- Ties together the two sloping rear legs of a cage on a small quadcopter, and gives a place to tie on a radio receiver.
- Positions in mm from the plate's centre, x down the slope.
- Legs: 1.5 thick, 40 apart inside, with two slots each, 5.3 long and 1.65 wide, at x ±17.5. The plate's tabs are bonded into them.
- Receivers differ in size, so the ties need a choice of places.
- Someone may lift the whole craft by this plate: 20 N.
- Wet grass, knocks, and a tight mass budget.
- 2,000 a year.

Rungs suit both jobs: they join the legs, and a tie can go round any of them. The plate is 1.5 mm FR4, routed in one piece, since the ties need only plain openings.

Its length of 39 mm puts the two 4 mm tabs on each edge right at the ends, where they hold the legs best against racking. The body is 40 mm wide, so its shoulders set the legs' spacing.

Three round-ended slots of 30 × 5.6 mm at 11 mm pitch leave two inner rungs 5.4 mm wide and two end rungs 5.7 mm wide. The rungs are joined only beside the legs, so a single one may have to take the whole lift. An inner rung has Z = 5.4 × 1.5² / 6 = 2.03 mm³. A 20 N pull in its middle, over the 40 mm between the legs, gives 200 / 2.03 = 99 MPa, a quarter of the sheet's 400 MPa.

The part in CadQuery (millimetres):

```python
"""Rear ladder."""

import cadquery as cq

T = 1.5  # stock laminate, the core of a 1.6 board; each batch is measured and entered here, and the legs' slots are cut 0.15 wider
RELIEF_R = 0.6  # beside each tab, so that its shoulder seats
LEAD_IN = 0.4  # all round each tab's tip
CAGE_GAP = 40
CAGE_TAB = 4
LADDER_L = 39
LADDER_PITCH = 11
RUNG_SLOT = (30, 5.6)

rear_ladder = (
    cq.Workplane("XY")
    .box(LADDER_L, CAGE_GAP, T, centered=(True, True, False))
    # reliefs
    .rarray(LADDER_L - 2 * CAGE_TAB - 2 * RELIEF_R, CAGE_GAP, 2, 2)
    .circle(RELIEF_R)
    .cutThruAll()
    # tabs on both edges, flush with the plate's ends
    .rarray(LADDER_L - CAGE_TAB, CAGE_GAP + T, 2, 2)
    .rect(CAGE_TAB, T)
    .extrude(T)
)
rear_ladder = rear_ladder.faces("<Y or >Y").edges().chamfer(LEAD_IN)

rungs = (
    cq.Workplane("XY")
    .rarray(LADDER_PITCH, 1, 3, 1)
    .slot2D(*RUNG_SLOT, angle=90)
    .extrude(T)
)

result = rear_ladder.cut(rungs)
```
